This plate is the backbone of a small quadcopter frame, needed 500 times a year; measure from the centre of its board pattern, nose toward -x. Four arms lie flat under it, each pushed up by 15 N at a motor 94 mm beyond its outer bolt, and are held by M3 bolts into press nuts (7 mm flange, for a 4.2 mm hole) at (±8.9, ±8) and (±28.7, ±28.7), while circuit boards stand above on M3 countersunk screws with 5 mm heads, on a 30.5 mm square that lies over the arms. Two camera bows, 4 mm wide at y = ±12.5, grip the nose in slots 2.14 mm high that end at x = -56.3, with M2 screws at x = -48.5 and -39.5, and two 6 mm posts take M3 screws at (54.3, ±14.6).

The bows' slots set the thickness: 2 mm sheet leaves 0.14 mm for sliding them on. Stock laminate can run thicker than the slots, so the sheet must be ordered 1.9 to 2.1 mm thick; the thickest then still has 0.04 mm. I rout the plate from phenolic laminate, which also insulates under the boards. The nose stops at x = -55, short of the slots' ends.

The arms need a flat underside, so the board holes are countersunk there to 5.6 mm, and a 5 mm head sinks below the face. The press nuts get drilled 4.2 mm seats. Around each outer nut the plate swells into a lobe of 6.3 mm radius, which leaves 2.8 mm beyond the nut's flange. Between the lobes the sides draw in to 41 mm, since nothing bears there.

Three chevron windows toward each end take out weight. They stop at y = ±9.5, so 1.9 mm of laminate remains beside the bows' 2.2 mm screw holes.

CAD program (CadQuery, mm):

```python
"""Main plate. Underside up."""

from math import asin, atan2, cos, hypot, sin
import cadquery as cq

M3_CLEAR = 3.2
M2_CLEAR = 2.2
WINDOW_R = 1.2
PLATE_T = 2
OUTER_BOLT, INNER_BOLT = 28.7, (8.9, 8)  # the inner bolt is off the diagonal: an arm the wrong way up meets its neighbour before its holes line up
STACK = 30.5
LOBE_R, WAIST_Y, WAIST_R = 6.3, 20.5, 29
NUT_SEAT = 4.2
STACK_SINK = 5.6
CAMERA_GAP = 29
HOOP_T = 4
HOOP_Y = (CAMERA_GAP - HOOP_T) / 2
FORK_SCREWS = (-48.5, -39.5)
POST_XS = (-33.5, 54.3)
TAIL_POST_Y = 14.6
TAIL_END, TAIL_Y, TAIL_R, NOSE_END, NOSE_Y = 58, 19, 3.5, -55, 17
LOBES = [(OUTER_BOLT, OUTER_BOLT, LOBE_R), (0, WAIST_Y + WAIST_R, -WAIST_R), (-OUTER_BOLT, OUTER_BOLT, LOBE_R)]
MAIN_OUTLINE = [(TAIL_END - TAIL_R, TAIL_Y - TAIL_R, TAIL_R), (36.5, TAIL_Y + 3.5, -3.5), *LOBES, (-35.7, NOSE_Y + 4, -4), (NOSE_END + 1, NOSE_Y - 1, 1)]
NOSE_HOLLOW = (-75, 0, -23)
MAIN_ROW, MAIN_CHEVRON = (13.3, 12.5, 3), (7, 9.5, 3.7)


def corners_of(x, y):
    """A place for each arm: front right, front left, rear left, rear right."""
    return [(-x, y), (-x, -y), (x, -y), (x, y)]


def square(half):
    """The four corners of a square about the origin."""
    return corners_of(half, half)


def pairs(xs, y):
    """A left and a right place for each x."""
    return [(x, side * y) for x in xs for side in (-1, 1)]


def mirrored(half):
    """The other half of an outline that is symmetric about the x axis."""
    return [(x, -y, r) for x, y, r in reversed(half)]


def belt(arcs):
    """A closed wire of arcs (centre x, centre y, radius) and their tangents, anticlockwise; hollow arcs are negative."""
    tangents = []
    for (xa, ya, ra), (xb, yb, rb) in zip(arcs, arcs[1:] + arcs[:1]):
        way = atan2(yb - ya, xb - xa) + asin((ra - rb) / hypot(xb - xa, yb - ya))
        tangents.append([(x + r * sin(way), y - r * cos(way)) for x, y, r in ((xa, ya, ra), (xb, yb, rb))])
    outline = cq.Workplane("XY").moveTo(*tangents[0][0])
    for (_, end), (onward, _) in zip(tangents, tangents[1:] + tangents[:1]):
        outline = outline.lineTo(*end).tangentArcPoint(onward, relative=False)
    return outline.close()


def chevrons(row, shape):
    """A row of windows that point toward -x."""
    (first, pitch, count), (width, half, sweep) = row, shape
    one = (
        cq.Workplane("XY")
        .polyline([(0, 0), (sweep, -half), (sweep + width, -half), (width, 0), (sweep + width, half), (sweep, half)])
        .close()
        .extrude(PLATE_T)
        .edges("|Z")
        .fillet(WINDOW_R)
    )
    windows = one.translate((first, 0, 0))
    for n in range(1, count):
        windows = windows.union(one.translate((first + n * pitch, 0, 0)))
    return windows


BOLTS = corners_of(*INNER_BOLT) + square(OUTER_BOLT)
STACK_HOLES = square(STACK / 2)
TAIL_POSTS = pairs(POST_XS[1:], TAIL_POST_Y)
FORK_HOLES = pairs(FORK_SCREWS, HOOP_Y)

windows = chevrons(MAIN_ROW, MAIN_CHEVRON)

plate = (
    belt([*MAIN_OUTLINE, NOSE_HOLLOW, *mirrored(MAIN_OUTLINE)])
    .extrude(PLATE_T)
    .cut(windows)
    .cut(windows.rotate((0, 0, 0), (0, 0, 1), 180))
    .faces(">Z")
    .workplane(origin=(0, 0, 0))
    .pushPoints(BOLTS)
    .hole(NUT_SEAT)
    .pushPoints(TAIL_POSTS)
    .hole(M3_CLEAR)
    .pushPoints(FORK_HOLES)
    .hole(M2_CLEAR)
    .pushPoints(STACK_HOLES)
    .cskHole(M3_CLEAR, STACK_SINK, 90)
)

result = plate
```
